- Holds a cable bundle beside a servo motor in a robot's turret, so that moving wires don't pull at the plugs.
- Datum: middle of two M4 threads, 16 mm apart, in a flat cast face.
- The motor's flank may lie 16 mm from the line of the threads; the post has to stand between them and the motor.
- Bundles are held by ordinary cable ties, 92 and 142 mm above that face. Ties must not slide.
- Assume a sideways tug of 20 N at the upper tie.
- The screws are driven along the post, deep inside the housing.
- Oil mist. Two per robot, 1,600 a year.

A bent strip is the cheapest post at this number: 3 mm sheet, 28 mm wide, laser cut with one bend. The foot has two 4.5 mm holes. The leg's inner face starts 11.5 mm from them, which leaves a straight way for the key. Its outer face lies at 14.5 mm, so 1.5 mm remain to the motor.

The post is 152 mm high. At each tie's height two notches, 8 mm long, leave a neck 10 mm wide. The tie lies in the notches and can't slide up or down. The upper neck sits 10 mm below the free end.

A 20 N tug at 142 mm, away from the motor, stresses the foot most, across its two holes. If the grip of the screw heads isn't counted, the section there is (28 − 2 × 4.5) × 3² / 6 = 28.5 mm³ and the lever to the middle of the sheet is 140.5 mm, so that is 20 × 140.5 / 28.5 = 99 MPa. The lower neck's section is 10 × 3² / 6 = 15 mm³ and the lever to its lower end is 54 mm, so that is 20 × 54 / 15 = 72 MPa. Soft DC01 yields at 140 MPa or more, and bears both. The corners at both ends of the strip are rounded by 2 mm to spare the wires. So are the eight at the mouths of the notches, which lie beside the moving wires too and could chafe them if they were sharp.

The part in CadQuery (millimetres):

```python
"""Tie post."""

import cadquery as cq

CLEAR = {3: 3.4, 4: 4.5, 5: 5.5, 6: 6.6, 8: 9, 10: 11, 14: 15.5}
STRAP_T, STRAP_CORNER, BRACKET_LEG, BRACKET_SCREWS = 3, 2, 11.5, [(0, -8), (0, 8)]
POST_H = 152
TIE_END = 10  # each tie goes round a neck, so far from the support's free end
POST_NECKS = (TIE_END, 60)

BRACKET_W, TIE_NECK, TIE_SLOT = 28, 10, 8

hole = CLEAR[4]
necks = POST_NECKS

x0, x1 = -7, BRACKET_LEG + STRAP_T
bend = 2 * STRAP_T  # outer radius; the inner bend radius is one thickness

strip = (
    cq.Workplane("XZ")
    .moveTo(x0, 0)
    .lineTo(x1 - bend, 0)
    .tangentArcPoint((x1, bend), relative=False)
    .lineTo(x1, POST_H)
    .lineTo(BRACKET_LEG, POST_H)
    .lineTo(BRACKET_LEG, bend)
    .tangentArcPoint((x1 - bend, STRAP_T), relative=False)
    .lineTo(x0, STRAP_T)
    .close()
    .extrude(BRACKET_W / 2, both=True)
)

notch_w = BRACKET_W - TIE_NECK / 2
notches = (
    cq.Workplane("YZ", origin=(BRACKET_LEG + STRAP_T / 2, 0, 0))
    .pushPoints([(side * (TIE_NECK + notch_w) / 2, POST_H - y) for y in necks for side in (1, -1)])
    .rect(notch_w, TIE_SLOT)
    .extrude(STRAP_T, both=True)
    .edges("|X")
    .fillet(STRAP_CORNER)
)

support = (
    strip.cut(notches)
    # the leg's top corners and the notches' mouths
    .edges("|X and (<Y or >Y)")
    .filter(lambda e: e.Center().x > BRACKET_LEG)
    .fillet(STRAP_CORNER)
    # the foot's corners
    .edges("<X and |Z")
    .fillet(STRAP_CORNER)
    .copyWorkplane(cq.Workplane("XY", origin=(0, 0, STRAP_T)))
    .pushPoints(BRACKET_SCREWS)
    .hole(hole)
)

result = support
```
